A small gear case that swings with a robot's wheel needs its outer half. Positions are in mm ahead of and above the wheel axle, depths outward from the joint face. Motor, first, second and wheel axes stand at (49, 11.5), (35.5, 3.7), (17.7, 7) and (0, 0); the case's rooms there have radii of 11.7, 13.4, 15.3 and 15.7, with a tongue 1 high and 0.85 thick round them. The first gear ends at -1.2, the second and the wheel gear at 2.9, and the motor's pinion, pressed on a 2 mm shaft, at -4.7. Fixed 2 mm pins end at 2.3 (first) and 4.1 (second), and the case holds the second from -7.9 to -4.7; a stall puts 40 N on the second gear at 0.9. The case has pilots for 2.2 screws at (36.5, 21.1), (25.7, -10.7), (15.5, -12.3) and (2.9, 19.6). A wall stands at 6.2 at its foot, 9.5 below the axle, and leans in to 5.8 at 25 above the axle. Grease must stay in; 300,000 a year.

The second gear's pin sets the material. Its tooth load of 40 N lies close to this half, which takes about 29 N on 0.5 mm of full pin depth: 29/(0.5 × 2) = 29 MPa. Glass-filled PA6 holds that and resists grease; the part is injection moulded, parted at the joint.

The cover is 5 mm deep with 1.8 mm walls, which leaves 0.8 mm to the wall outside at the cover's top, where that wall leans in furthest. The second pin's blind hole goes into the roof itself. The first gear ends lower, so a 5 mm post reaches down to it, holds its pin and stops 0.2 mm short of the gear. Both holes are blind, so the pins can't wander out.

A thin peg ends 0.5 mm from the motor's pinion. If the press fit loosens, the pinion stays on its shaft.

A groove 1.1 mm deep takes the case's tongue, and this lapped joint keeps the grease in. The four screw ears sit in the waists between the round rooms, where they add least to the outline.

The part in FreeCAD (millimetres):

```python
"""Arm cover left. x runs outward from the robot's middle, with the joint face at 127; y runs to the rear from the wheel axle; z runs up from the floor, with the axle at 34.5."""

import math
import FreeCAD as App
import Part
from FreeCAD import Vector

LEAN = 0.6
SMALL_CLEAR = 2.4
TYRE_R = 34.5
AXLE = (0, TYRE_R)
ARM_SPLIT = 127
ARM_OUT = 132
CASE_WALL = 1.8
WHEEL_MOTOR = (-49, 46)
PINION = (0.5, 12)
FIRST, SECOND, FINAL = ((0.5, 50), (0.6, 12)), ((0.6, 48), (0.7, 12)), (0.7, 42)  # wheels, 58.3 to 1
SHIFT = 0.3
SPREAD = 0.1
GEAR_PIN = 2
ARM_PINS, ARM_PIN_L = (117.3, 119.1), 12  # where the two gear pins of an arm start, and their length


def polar(r, angle, at=(0, 0)):
    return at[0] + r * math.cos(math.radians(angle)), at[1] + r * math.sin(math.radians(angle))


def bearing_of(a, b):
    return math.degrees(math.atan2(b[1] - a[1], b[0] - a[0]))


def meeting(a, ra, b, rb, side):
    """The point ra from a and rb from b, on the left (1) or right (-1) of the line from a to b."""
    d = math.dist(a, b)
    return polar(ra, bearing_of(a, b) + side * math.degrees(math.acos((ra * ra + d * d - rb * rb) / (2 * ra * d))), a)


def strap(circles, x, grow=0):
    """A closed wire drawn tight round circles (centre, radius), given anticlockwise."""
    leaves = [bearing_of(a, b) - math.degrees(math.acos((ra - rb) / math.dist(a, b))) for (a, ra), (b, rb) in zip(circles, circles[1:] + circles[:1])]
    edges = []
    for k, (at, r) in enumerate(circles):
        first, wrap, (to, next_r) = leaves[k - 1], (leaves[k] - leaves[k - 1]) % 360, circles[(k + 1) % len(circles)]
        start, middle, end = (Vector(x, *polar(r + grow, first + wrap * f, at)) for f in (0, 0.5, 1))
        edges.append(Part.Arc(start, middle, end).toShape())
        edges.append(Part.LineSegment(end, Vector(x, *polar(next_r + grow, leaves[k], to))).toShape())
    return Part.Wire(edges)


def prism(circles, x0, x1, lean=LEAN):
    """The strap extruded from x0 to x1, narrowing by its draft."""
    inset = abs(x1 - x0) * math.tan(math.radians(lean))
    return Part.makeLoft([strap(circles, x0), strap(circles, x1, -inset)], True, True)


def cone(at, d, x0, x1, lean=LEAN):
    """A round boss or bore, d across at x0."""
    height = abs(x1 - x0)
    return Part.makeCone(d / 2, d / 2 - height * math.tan(math.radians(lean)), height, Vector(x0, *at), Vector(math.copysign(1, x1 - x0), 0, 0))


def rod(at, d, x0, x1):
    return Part.makeCylinder(d / 2, x1 - x0, Vector(x0, *at), Vector(1, 0, 0))


def bore(at, d, mouth, end, lead=0.3):
    """A pin hole with a lead-in chamfer at its mouth."""
    chamfer = Part.makeCone(d / 2 + lead, d / 2, lead, Vector(mouth, *at), Vector(1, 0, 0))
    return rod(at, d, mouth, end).fuse(chamfer)


def shift_of(gear):
    return SHIFT if gear[1] < 17 else -SHIFT


def tip_r(gear):
    return gear[0] * (gear[1] / 2 + 1 + shift_of(gear))


def centres(a, b):
    return a[0] * ((a[1] + b[1]) / 2 + shift_of(a) + shift_of(b)) + SPREAD


FIRST_AT = polar(centres(PINION, FIRST[0]), -30, WHEEL_MOTOR)
SECOND_AT = meeting(FIRST_AT, centres(FIRST[1], SECOND[0]), AXLE, centres(SECOND[1], FINAL), 1)
ARM_ROOMS = [(WHEEL_MOTOR, 11.7), (FIRST_AT, tip_r(FIRST[0]) + 0.5), (SECOND_AT, tip_r(SECOND[0]) + 0.5), (AXLE, tip_r(FINAL) + 0.5)]
ARM_WAISTS = [(0, 1, 1), (1, 2, -1), (2, 3, -1), (2, 3, 1)]  # a screw stands in each: two rooms and the side


def waists(rooms, where, out):
    return [meeting(rooms[a][0], rooms[a][1] + out, rooms[b][0], rooms[b][1] + out, side) for a, b, side in where]


ARM_SCREWS = waists(ARM_ROOMS, ARM_WAISTS, CASE_WALL + 2.3)


def case_half(rooms, where, split, floor, ear):
    """One half of a gear case, from the joint at split to its floor, with screw ears that reach to ear."""
    way = math.copysign(1, floor - split)
    walls = [cone(at, 2 * (r + CASE_WALL), split, floor) for at, r in rooms]
    ears = [prism([(a, 2.7), (b, 2.4)], split, ear) for a, b in zip(waists(rooms, where, CASE_WALL + 2.3), waists(rooms, where, CASE_WALL))]
    case = walls[0].multiFuse(walls[1:] + ears).removeSplitter()
    return case.cut([cone(at, 2 * r, split, floor - way * CASE_WALL) for at, r in rooms])


def lap(rooms, split, way, out):
    """The rebate of a gear case's lapped joint."""
    return [cone(at, 2 * (r + out), split, split + way, 1) for at, r in rooms]


def make_arm_cover_left():
    """Shuts the gear pins in their blind holes; a peg keeps the pinion on the motor's shaft."""
    roof, (first, second) = ARM_OUT - CASE_WALL, (x + ARM_PIN_L + 0.1 for x in ARM_PINS)
    cover = case_half(ARM_ROOMS, ARM_WAISTS, ARM_SPLIT, ARM_OUT, ARM_SPLIT + 2.8)
    cover = cover.cut(lap(ARM_ROOMS, ARM_SPLIT, 1.1, 0.95))
    cover = cover.multiFuse([cone(FIRST_AT, 5, roof, 126), cone(WHEEL_MOTOR, 2.8, roof, 122.8)]).removeSplitter()
    holes = [bore(FIRST_AT, GEAR_PIN + 0.05, 126, first), bore(SECOND_AT, GEAR_PIN + 0.05, roof, second, 0.2)]
    holes += [rod(p, SMALL_CLEAR, ARM_SPLIT, ARM_SPLIT + 2.8) for p in ARM_SCREWS]
    return cover.cut(holes).removeSplitter()


result = make_arm_cover_left()
Part.show(result)
```
